An ion source stands inside a vacuum chamber on a round frame. This part encloses the frame, is earthed, and radiates the source's heat. Heights run back from the source's front face; angles start at a flat on the frame.

- Slides from the front over two rings of 578.8 mm diameter, at 6 to 22 mm and 352 to 364 mm.
- Surrounds a removable front plate, 578.4 mm across and 6 mm thick, and must return it to within about 0.3 mm.
- Each ring has eight radial M6 threads, at heights 14 and 358 mm, the first at 22.5°.
- Six posts, flush with the rings, have M4 threads at 95 and 318 mm, the first at 30°.
- The flat, 284 mm from the axis, leaves room behind a joint.
- The chamber, 660 mm across, has its wall 375.8 mm back.
- High vacuum, about 250 °C.
- 40 a year, without large dies.

Forty a year and no large dies point to sheet: 1.5 mm 304 stainless, laser cut with its screw holes and then rolled. It needs no zinc or paint, which the vacuum would not stand.

The bore is 579 mm. That leaves 0.1 mm all round on the frame's rings, so the part slides on, and 0.3 mm round the front plate, which sets how closely the plate returns.

The seam stays open by 1 mm and lies over the frame's flat. Closing that gap would take 1/π = 0.3 mm off the diameter, more than the 0.2 mm by which the part slides on. So a 1.5 mm backing strip inside, drilled to match both edges, holds the gap, and both edges are riveted to it before the part goes on the frame. Each edge has seven 4.1 mm rivet holes, 44.5 mm apart.

At 372 mm high it covers the rear ring by 8 mm and still clears the chamber wall by 3.8 mm. The M6 screws pass 6.6 mm holes, 14 mm from either rim, and the M4 screws pass 4.5 mm holes.

The model, in build123d:

```python
"""Shroud. The source's front face is at z = 0 and heights run back along -Z; the frame's flat is at SEAM, 185 degrees from +X."""

from build123d import *

def angles(n, start):
    return [start + 360 * i / n for i in range(n)]


def radial(r, turns, heights):
    return [Rot(0, 0, a) * Pos(r, 0, z) * Rot(0, 90, 0) for a in turns for z in heights]


CLEAR = {2: 2.4, 3: 3.4, 4: 4.5, 5: 5.3, 6: 6.6, 8: 9}
BODY_D, BODY_H = 582, 372
SHEET = 1.5
INSIDE_R = BODY_D / 2 - SHEET
SEAM, SEAM_GAP = 185, 1
RIM_ANGLES, RIM_Z = angles(8, SEAM + 22.5), (-14, 14 - BODY_H)
POST_ANGLES, POST_SCREW_Z = angles(6, SEAM + 30), (-95, -318)
RIVET_HOLE, RIVET_ANGLES, RIVET_Z = 4.1, (SEAM - 2.7, SEAM + 2.7), [-54 - 44.5 * i for i in range(7)]


def ring(d, bore, z0, z1):
    return [(bore / 2, z0), (d / 2, z0), (d / 2, z1), (bore / 2, z1)]


def closed(outline):
    return Face(Wire.make_polygon([(r, 0, z) for r, z in outline]))


def disc(d, z0, z1, bore=0):
    revolve(closed(ring(d, bore, z0, z1)))


def holes(places, d, depth=None):
    with Locations(*places):
        Hole(d / 2, depth)


with BuildPart() as part:
    disc(BODY_D, -BODY_H, 0, 2 * INSIDE_R)
    with Locations(*radial(INSIDE_R, [SEAM], [-BODY_H / 2])):
        Box(BODY_H, SEAM_GAP, 4 * SHEET, mode=Mode.SUBTRACT)
    holes(radial(INSIDE_R, RIM_ANGLES, RIM_Z), CLEAR[6], 2 * SHEET)
    holes(radial(INSIDE_R, POST_ANGLES, POST_SCREW_Z), CLEAR[4], 2 * SHEET)
    holes(radial(INSIDE_R, RIVET_ANGLES, RIVET_Z), RIVET_HOLE, 2 * SHEET)

result = part.part
```
